Parts holder for a pin-pressing machine, 400 a year. An operator fills it by hand while another one is being worked on, and wants at least eight parts in it.

The part is a disc 41.8 mm across and 10 thick, with an 8.2 x 12.2 recess underneath (corner radius 3, 6.5 deep), centred 11 mm off its middle. A pin is pressed into the disc's centre with up to 295 N. The disc must not turn, and its faces must not be scratched.

The holder lies on a 180 mm square table. From the table's centre, u along travel and v across: M5 threads at u ±61.5, v ±37.5; 6 mm dowels, 5 proud, at (-80, -32.5) and (75, 32.5). The pressing head reaches v ±80. A neighbouring unit limits the holder to v ±100. Nothing may stand above the discs.

Nine pockets, three by three at 61.5 x 65 mm, beat the eight asked for and stay inside the head's reach. Each is 42 mm across, so a disc has 0.1 mm of play all round. It is only 3 mm deep, which leaves 7 mm of disc to grip. Round reliefs of 29 mm between the pockets make room for fingertips.

Phenolic laminate is softer than the metal discs and mills cleanly. The pressure is low: 295 N over about 1,270 mm² is 0.23 MPa on a floor 9 mm thick.

An 8 x 12 post, 6 mm high, enters each disc's recess and stops it turning. A notch 4 wide and 2 deep crosses its top.

The four screws sit in the reliefs, with their heads 0.7 mm below the floor. The dowel holes are 6.05 wide and 6 deep. Because the dowels stand at 80 and 75, the nest can't go on back to front.

The part in FreeCAD (millimetres):

```python
"""Nest."""

import FreeCAD as App
import Part
from FreeCAD import Vector

BOTH = (-1, 1)
CLEARANCE = {3: 3.4, 4: 4.5, 5: 5.5, 6: 6.6}
COUNTERBORE = {3: 6.2, 4: 8, 5: 9.5}
NEST, NEST_CORNER, NEST_FLOOR, NEST_PITCH = (206, 188, 12), 4, 9, (61.5, 65)
POCKET_D, RELIEF_D, POST, POST_OFF, POST_TOP, POST_NOTCH = 42, 29, (8, 12), 11, 15, (4, 2)
NEST_SCREWS, NEST_DOWELS, DOWEL_D = (61.5, 37.5), (80, 75), 6  # the dowels stand unevenly, so that a nest goes on one way only

NEST_HOLES = [(u * NEST_SCREWS[0], v * NEST_SCREWS[1]) for u in BOTH for v in BOTH]
DOWELS = [(s * u, s * NEST_PITCH[1] / 2) for s, u in zip(BOTH, NEST_DOWELS)]


def grid(pu, pv, nu, nv):
    return [((i - (nu - 1) / 2) * pu, (j - (nv - 1) / 2) * pv) for i in range(nu) for j in range(nv)]


def rounded_box(length, width, z0, z1, radius):
    block = Part.makeBox(length, width, z1 - z0, Vector(-length / 2, -width / 2, z0))
    upright = [e for e in block.Edges if e.BoundBox.ZLength > (z1 - z0) / 2]
    return block.makeFillet(radius, upright)


def rod(d, z0, z1, places):
    return [Part.makeCylinder(d / 2, z1 - z0, Vector(x, y, z0)) for x, y in places]


def clear(places, m, thickness, grip=None):
    """Clearance holes above a joint face, counterbored down to grip."""
    holes = rod(CLEARANCE[m], 0, thickness, places)
    if grip:
        holes += rod(COUNTERBORE[m], grip, thickness, places)
    return holes


(long, wide, high), (pu, pv) = NEST, NEST_PITCH
nest = rounded_box(long, wide, 0, high, NEST_CORNER)

# nine pockets, joined by round finger reliefs
pocket_top = NEST_FLOOR + high
pockets = rod(POCKET_D, NEST_FLOOR, pocket_top, grid(pu, pv, 3, 3))
pockets += rod(RELIEF_D, NEST_FLOOR, pocket_top, grid(pu, pv, 4, 3))
for x, y in grid(pu, pv, 3, 4):
    # a quarter turn keeps the cylinder's seam off the relief's wall
    relief = Part.makeCylinder(RELIEF_D / 2, high)
    relief.Placement = App.Placement(Vector(x, y, NEST_FLOOR), App.Rotation(Vector(0, 0, 1), 90))
    pockets.append(relief)
nest = nest.cut(pockets).removeSplitter()

# a notched post clocks the part in each
post = rounded_box(POST[0], POST[1], NEST_FLOOR, POST_TOP, 3)
notch = Part.makeBox(
    2 * POST[0], POST_NOTCH[0], 2 * POST_NOTCH[1],
    Vector(-POST[0], -POST_NOTCH[0] / 2, POST_TOP - POST_NOTCH[1]),
)
post = post.cut(notch)
posts = [post.translated(Vector(x, y + POST_OFF, 0)) for x, y in grid(pu, pv, 3, 3)]
nest = nest.multiFuse(posts).removeSplitter()

nest = nest.cut(clear(NEST_HOLES, 5, NEST_FLOOR, 3.3) + rod(DOWEL_D + 0.05, 0, 6, DOWELS))

result = nest.removeSplitter()
Part.show(result)
```
